Top cover for a camera quadcopter. Datum: the floor under its centre; x left, y rearward, z up, mm.

- Main board: z 23.2 to 24.8. Tabs 3 wide reach 18.4 out on the diagonals; struts cross 7 to 10 either side of them, but the front two at x ±11.8, y -19.3 to -21.5. On the left a USB tongue 8 wide reaches out to x 22.2.
- Lower shell: roughly an octagon 41 wide, rim at 23.5. Lugs 3.2 wide, 4.3 rearward of each diagonal, reach 19.0 out, undersides sloping 35° up to 23.0.
- Sensor board: top at 29.8, 37.8 wide; hold it down.
- Camera: 8 square, top at 34.3, y -19.9 to -13.8, pushed up by foam. Its 9.2 round mount passes forward at z 30.3.
- Infrared pairs at z 31.2: ±2.6 at sides and rear, ±7.2 in front. One pair looks up at (±2.6, -14.4), top at 41.9, on an upright board 9.2 wide, front at y -13.0, top at 41.8. Light mustn't leak within a pair.
- A sounder lies under (0, 7.6).
- Propeller tips: radius 26.5 about (±32.5, ±32.5), above z 41.6.

15,000 a year; no tools to close.

Two things set the height: the upward infrared pair ends at 41.9 and the propeller tips pass over the nose at 41.6. So the walls stop at a shoulder at 39.5, and only a narrower crown and front ridge rise to 43.4.

I mould it in PC-ABS with 1 mm walls and one degree of draft. The nose is 1.8 thick, because a 0.7 recess flanks the lens, from the rim up to 32.4. The lens slot is open at the bottom, so the shell drops over the camera.

Four outside ribs end in hooks with 0.55 barbs. The wall behind each rib is open for 4.2 mm, which lets its foot spring. The catch slopes at 35° and stands 0.1 into the lug, so it pulls the shell down tight.

Inside, three baffles, 1.0 to 1.3 mm thick with draft, part the side and rear infrared pairs and stop 0.3 above the sensor board, keeping it down. Their feet reach 4.7 in from the cover's outline, because the infrared parts' clear bodies begin 4.4 in: a reach of 3.5 would leave 0.9 of each body in plain view of its partner. Three ribs meet the camera's top, and the middle one also parts the upward pair. The domes start 0.15 from their boards, so light would pass straight through the 0.3 under each baffle and the 0.4 between the middle rib and the upright board. I close each of these four gaps with a strip of black self-adhesive foam, 2 wide, 3 long and 0.5 thick, stuck to the board between the pair, from the edge that the domes look over inward. The cover squeezes it by 0.2 under a baffle and by 0.1 behind the rib. Five slots let the sounder out.

The model, in CadQuery:

```python
"""Upper shell."""

import math
import cadquery as cq

ARMS = {"front right": -135, "front left": -45, "rear left": 45, "rear right": 135}
BOARD_Z, BOARD_T = 23.2, 1.6
BOARD_TOP = BOARD_Z + BOARD_T
SEAM = 23.7
SHOULDER = 39.5
CROWN = 43.4
DRAFT = math.tan(math.radians(1))
SHUT_OFF = math.tan(math.radians(3))  # the lean of a window's edges, along which the mould's halves close on each other
PLAY = 0.2  # on each side between a board and a moulding
SNUG = 0.1
CATCH_SLOPE, DRAW = math.tan(math.radians(35)), 0.1  # every barb's catch slopes, and stands so far into what it holds: it stays sprung and draws tight
SEAM_GAP = 0.2  # the rims stand apart, so that both shells bear on the board
STRUT_CENTRE = 48
STRUT_R = 29
TAB_W = 3
TONGUE_HALF = 4
WALL = 1
EDGE_R = 0.4
INSIDE_R = WALL / 2  # in the corners between walls
HALF_W = 20.5
NOSE_HALF = 11.8
NOSE_Y = -22
TAIL_Y = 21.4
DIAGONAL, HAUNCH, HAUNCH_Y = 26, 27.4, 11.1
CROWN_BASE, CROWN_TOP, CROWN_R = 30.8, 22.3, 7
RIDGE_BASE, RIDGE_TOP = 7.9, 6.7
NOSE_WALL = 1.8  # keeps the core free behind the recess
RECESS_HALF, RECESS_TOP, RECESS_BEVEL, RECESS_DEPTH = 10.2, 32.4, 1.8, 0.7
VENT_Y, VENT_PITCH, VENT_W, VENT_LENGTHS = 5, 2, 1, (5.2, 9.2, 10, 9.2, 5.2)
EYE_Z, EYE_X, EYE_SIZE = 30.2, 2.6, (3.4, 4.9)
TAIL_EYE_SIZE, NOSE_EYE_X, TOP_EYE_Y = (2.8, 3.9), 7.2, -14
RIB_V, RIB_W, RIB_OUT, RIB_TOP = 4.3, 3.2, 1.5, 38.8
LUG_OUT = 0.6
LUG_H = 0.5
BARB, HOOK_T, HOOK_H, HOOK_END = 0.55, 0.9, 2, 0.75  # the barb still catches on the thickest board
HOOK_FREE, HOOK_SLIT = 4.2, 0.05  # the wall is open behind each rib's foot, which springs as the hook's arm
BAFFLE_T, BAFFLE_IN = 1.2, 3.8  # light barriers, which reach in past the infrared parts' backs and also keep the upper board down; foam on the board closes the gap under them
CRADLE_T, CRADLE_RIBS = 1, ((0, -13.4), (-3, -17), (3, -17))  # x and rear end of the ribs that bear on the camera
STRUT_NOTCH, TAB_NOTCH_TOP = (6, 10.8), 25.9
SIDE_NOTCH, NOSE_NOTCH_Y = (2.4, 7.1), -18.6
LOWER_RIM = SEAM - SEAM_GAP
CATCH_Z = LOWER_RIM - LUG_H
STACK_GAP = 4
UPPER_Z = BOARD_TOP + STACK_GAP
UPPER_T = 1
UPPER_TOP = UPPER_Z + UPPER_T
LENS_Z = 30.3
CAMERA_W = 8
MOUNT_D = 9.2
WALL_U = DIAGONAL / math.sqrt(2)


def hand(angle):
    """+1 on the craft's left, -1 on its right: the two sides mirror each other."""
    return 1 if abs(angle) < 90 else -1


def on_arm(angle, u, v=0):
    """The point u along an arm and v across it."""
    c, s = math.cos(math.radians(angle)), math.sin(math.radians(angle))
    return u * c - hand(angle) * v * s, u * s + hand(angle) * v * c


def both_sides(points):
    return [*points, *[(-x, y) for x, y in reversed(points)]]


def plan(inset, tail=TAIL_Y, nose_front=0, nose_side=0):
    """The body's corners, so far inside the seam's outline; the nose's front and sides may lie further in."""
    half, nose, front = HALF_W - inset, NOSE_HALF - inset - nose_side, NOSE_Y + inset + nose_front
    diagonal, haunch = DIAGONAL - inset * math.sqrt(2), HAUNCH - inset * math.sqrt(2)
    step, back = HAUNCH_Y - inset, tail - inset
    return both_sides([(nose, front), (nose, nose - diagonal), (half, half - diagonal), (half, haunch - half),
                       (haunch - step, step), (diagonal - step, step), (diagonal - back, back)])


def lean(z):
    """How far the draft has drawn a shell's wall in at this height."""
    return abs(z - SEAM) * DRAFT


def is_tall(shape):
    return shape.BoundingBox().zlen > 10


def at_height(edges, z):
    """Those of the edges that lie level at this height."""
    return [e for e in edges if all(abs(end.Z - z) < 0.01 for end in e.Vertices())]


def behind_nose(edges):
    """Those of the edges that lie clear of the nose's front."""
    return [e for e in edges if e.Center().y > NOSE_Y + 3]


def tapered(*levels):
    """A ruled body through outlines, each given as (height, corners)."""
    outlines = [cq.Wire.makePolygon([cq.Vector(x, y, z) for x, y in corners], close=True) for z, corners in levels]
    return cq.Workplane(obj=cq.Solid.makeLoft(outlines, True))


def oblong(x0, x1, y0, y1):
    return [(x0, y0), (x1, y0), (x1, y1), (x0, y1)]


def arm_oblong(angle, u0, u1, v0, v1):
    return [on_arm(angle, u, v) for u, v in oblong(u0, u1, v0, v1)][::hand(angle)]


def arm_section(angle, v):
    """An upright plane along an arm, v beside its middle: x runs outward, y up."""
    x_dir = cq.Vector(*on_arm(angle, 1), 0)
    return cq.Plane(origin=(*on_arm(angle, 0, v), 0), xDir=x_dir, normal=x_dir.cross(cq.Vector(0, 0, 1)))


def board_notches(z0, z1, tab_z1):
    """Where the struts and the USB tongue pass the walls, and the four tabs, which locate the shells."""
    base = cq.Workplane("XY", origin=(0, 0, z0))
    height = z1 - z0
    nose_lip = (
        base.moveTo(0, -STRUT_CENTRE).circle(STRUT_R - PLAY).extrude(height)
        .intersect(base.rect(2 * RECESS_HALF + 0.6, 2 * STRUT_CENTRE).extrude(height))
    )
    nose = (
        base.polyline(oblong(-NOSE_HALF - 1, NOSE_HALF + 1, NOSE_Y - 1, NOSE_NOTCH_Y)).close().extrude(height)
        .cut(nose_lip)
        .cut(base.rect(2 * RECESS_HALF - 6, 2 * STRUT_CENTRE).extrude(height))
    )
    notches = (
        base.rarray(2 * HALF_W - 1, sum(SIDE_NOTCH), 2, 2).rect(3, SIDE_NOTCH[1] - SIDE_NOTCH[0]).extrude(height)
        .union(base.polyline(oblong(HALF_W - 1.6, HALF_W + 2, -TONGUE_HALF - PLAY, TONGUE_HALF + PLAY)).close().extrude(height))
        .union(nose)
    )
    for a in ARMS.values():
        for side in (-1, 1) if a > 0 else (1,):
            v0, v1 = sorted(side * v for v in STRUT_NOTCH)
            notches = notches.union(base.polyline(arm_oblong(a, WALL_U - 2, WALL_U + 3, v0, v1)).close().extrude(height))
        tab = arm_oblong(a, WALL_U - 2, WALL_U + 2, -TAB_W / 2 - SNUG, TAB_W / 2 + SNUG)
        notches = notches.union(base.polyline(tab).close().extrude(tab_z1 - z0))
    return notches


def upper_body(inset):
    """The upper shell's outside (inset 0), or a body so far inside it; the corners between its walls are rounded."""
    front = (NOSE_WALL - WALL) * inset / WALL
    low, high = SHOULDER - inset, CROWN - inset
    crown_base, crown_top = (
        cq.Sketch().rect(across - 0.8 * inset, across - 0.8 * inset, angle=45).vertices().fillet(CROWN_R - 0.4 * inset).reset()
        for across in (CROWN_BASE, CROWN_TOP)
    )
    crown = (
        cq.Workplane("XY", origin=(0, 0, low))
        .placeSketch(crown_base, crown_top.moved(cq.Location(cq.Vector(0, 0, high - low))))
        .loft(ruled=True)
    )
    ridge = tapered(*[(z, oblong(-half, half, NOSE_Y + inset + front + lean(z), 0))
                      for z, half in ((low, RIDGE_BASE - 0.75 * inset), (high, RIDGE_TOP - 0.75 * inset))])
    body = (
        tapered(*[(z, plan(inset + (z - SEAM) * DRAFT, nose_front=front)) for z in (SEAM - 2 * inset, low)])
        .union(crown)
        .union(ridge)
    )
    slopes = body.faces().filter(lambda f: low + 1 < f.Center().z < high - 1).edges().vals()
    valleys = [e for e in behind_nose(slopes) if low + 1 < e.Center().z < high - 1 and e.Center().y < -CROWN_R]
    body = body.newObject(at_height(slopes, low) + valleys).fillet(INSIDE_R + inset)
    walls = body.faces().filter(is_tall).edges().vals()
    if inset:
        upper_edges = [e for e in walls if e.Center().z > SEAM]
        return body.newObject(upper_edges + at_height(body.edges().vals(), high)).fillet(INSIDE_R)
    upright = body.edges().filter(is_tall).vals()
    body = body.newObject(upright + behind_nose(at_height(walls, low))).fillet(EDGE_R)
    return body.newObject(behind_nose(at_height(body.edges().vals(), high))).fillet(EDGE_R)


def side_eyes():
    """Infrared windows, by the way their slide draws."""
    eyes = {}
    for way, size, apart, reach in (("+X", EYE_SIZE, EYE_X, HALF_W), ("-X", EYE_SIZE, EYE_X, HALF_W), ("+Y", TAIL_EYE_SIZE, EYE_X, TAIL_Y), ("-Y", EYE_SIZE, NOSE_EYE_X, -NOSE_Y)):
        out = cq.Vector(1, 0, 0) if way[1] == "X" else cq.Vector(0, 1, 0)
        out *= 1 if way[0] == "+" else -1
        plane = cq.Plane(origin=out * (reach - 2.2) + cq.Vector(0, 0, EYE_Z), xDir=cq.Vector(0, 0, 1).cross(out), normal=out)
        eyes[way] = cq.Workplane(plane).pushPoints([(-apart, 0), (apart, 0)]).slot2D(size[1], size[0], 90).extrude(4)
    return eyes


def nose_opening():
    """The bevelled recess on both sides of the lens's lower part, and the lens's slot, open downward with a lead-in."""
    face_y = NOSE_Y + lean(LENS_Z)
    outlines = []
    for depth in (-RECESS_DEPTH / 2, RECESS_DEPTH):
        half, top = (v - RECESS_BEVEL * depth / RECESS_DEPTH for v in (RECESS_HALF, RECESS_TOP))
        corners = [cq.Vector(x, face_y + depth, z) for x, z in oblong(-half, half, SEAM - 1, top)]
        outlines.append(cq.Wire.makePolygon(corners, close=True))
    recess = cq.Workplane(obj=cq.Solid.makeLoft(outlines, True))

    section = cq.Workplane("XZ", origin=(0, face_y - 1, 0))
    r = MOUNT_D / 2 + PLAY
    slot = (
        section.moveTo(-r, SEAM - 1)
        .lineTo(-r, LENS_Z)
        .threePointArc((0, LENS_Z + r), (r, LENS_Z))
        .lineTo(r, SEAM - 1)
        .close()
        .extrude(-1.4 - NOSE_WALL)
    )
    foot, head = r + 0.6, r + 0.6 - 1.6 / math.tan(math.radians(60))
    lead_in = (
        section.polyline([(-foot, SEAM - 0.2), (foot, SEAM - 0.2), (head, SEAM + 1.4), (-head, SEAM + 1.4)])
        .close()
        .extrude(-1.4 - NOSE_WALL)
    )
    return recess.union(slot.union(lead_in))


def crown_openings():
    openings = cq.Workplane("XY", origin=(0, 0, CROWN - WALL - 0.5))
    for k, length in enumerate(VENT_LENGTHS):
        openings = openings.moveTo((k - 2) * VENT_PITCH, VENT_Y).slot2D(length, VENT_W, 90)
    return (
        openings.pushPoints([(-EYE_X, TOP_EYE_Y), (EYE_X, TOP_EYE_Y)])
        .slot2D(EYE_SIZE[1], EYE_SIZE[0], 90)
        .extrude(WALL + 1)
    )


def rib_out(z):
    """How far a rib stands out of its diagonal wall's foot at this height."""
    return RIB_OUT - (RIB_OUT + 0.3) * (z - SEAM) / (RIB_TOP - SEAM)


def along_rib(angle, back, *levels):
    """A body on a rib's line, from back to the levels, each given as (height, reach, half width)."""
    return tapered(*[(z, arm_oblong(angle, WALL_U + back, WALL_U + out, RIB_V - half, RIB_V + half)) for z, out, half in levels])


def rib(angle):
    return along_rib(angle, -0.6, (SEAM, RIB_OUT, RIB_W / 2), (RIB_TOP, rib_out(RIB_TOP), RIB_W / 2 - 0.2))


def rib_hollow(angle):
    """Behind a rib: the opening in the wall that frees the hook's arm, flared toward the rim, and a groove above it."""
    behind = lambda z, half: (z, rib_out(z) - HOOK_T, half)
    head, out, half = behind(SEAM + HOOK_FREE, RIB_W / 2 + HOOK_SLIT)
    foot = SEAM - 0.1
    flare = (head - foot) * SHUT_OFF
    return [along_rib(angle, -2, (foot, out + flare, half + flare), (head, out, half)),
            along_rib(angle, -2, behind(head, RIB_W / 2 - HOOK_T), behind(RIB_TOP - 2, RIB_W / 2 - HOOK_T - 0.1))]


def hooks():
    """The barbed ends of the four ribs, which catch under the lower shell's lugs and draw both shells onto the board."""
    outer, end = WALL_U + RIB_OUT, SEAM - HOOK_H
    stem, tip = outer - HOOK_T, WALL_U + LUG_OUT - BARB
    catch = lambda u: (u, CATCH_Z + DRAW + (u - WALL_U - LUG_OUT) * CATCH_SLOPE)
    profile = [(stem, SEAM), catch(stem), catch(tip), (tip, catch(tip)[1] - 0.2), (outer - HOOK_END, end), (outer, end), (outer, SEAM)]
    return [cq.Workplane(arm_section(a, RIB_V)).polyline(profile).close().extrude(RIB_W / 2, both=True) for a in ARMS.values()]


def upper_room():
    """The upper shell's inside, with the ribs' hollows, the three baffles and the camera's cradle, whose middle rib also parts the upward infrared pair."""
    room = upper_body(WALL)
    for a in ARMS.values():
        for hollow in rib_hollow(a):
            room = room.union(hollow)
    for turn, reach in ((0, HALF_W), (90, TAIL_Y), (180, HALF_W)):
        baffle = tapered(*[(z, oblong(reach - WALL - BAFFLE_IN - more, reach, -BAFFLE_T / 2 - more, BAFFLE_T / 2 + more))
                           for z, more in ((UPPER_TOP + 1.5 * PLAY, -0.1), (CROWN - 2, 0.05))])
        room = room.cut(baffle.rotate((0, 0, 0), (0, 0, 1), turn))
    for x, end in CRADLE_RIBS:
        room = room.cut(tapered(*[(z, oblong(x - CRADLE_T / 2 - more, x + CRADLE_T / 2 + more, NOSE_Y, end + more))
                                  for z, more in ((LENS_Z + CAMERA_W / 2, -0.05), (CROWN, 0.05))]))
    return room


def make_upper_shell():
    shell = upper_body(0)
    for a in ARMS.values():
        shell = shell.union(rib(a))
    shell = shell.cut(upper_room())
    for hook in hooks():
        shell = shell.union(hook)
    shell = (
        shell.cut(board_notches(BOARD_Z, BOARD_TOP, TAB_NOTCH_TOP))
        .cut(nose_opening())
        .cut(crown_openings())
    )
    for pair in side_eyes().values():
        shell = shell.cut(pair)
    return shell


result = make_upper_shell()
```
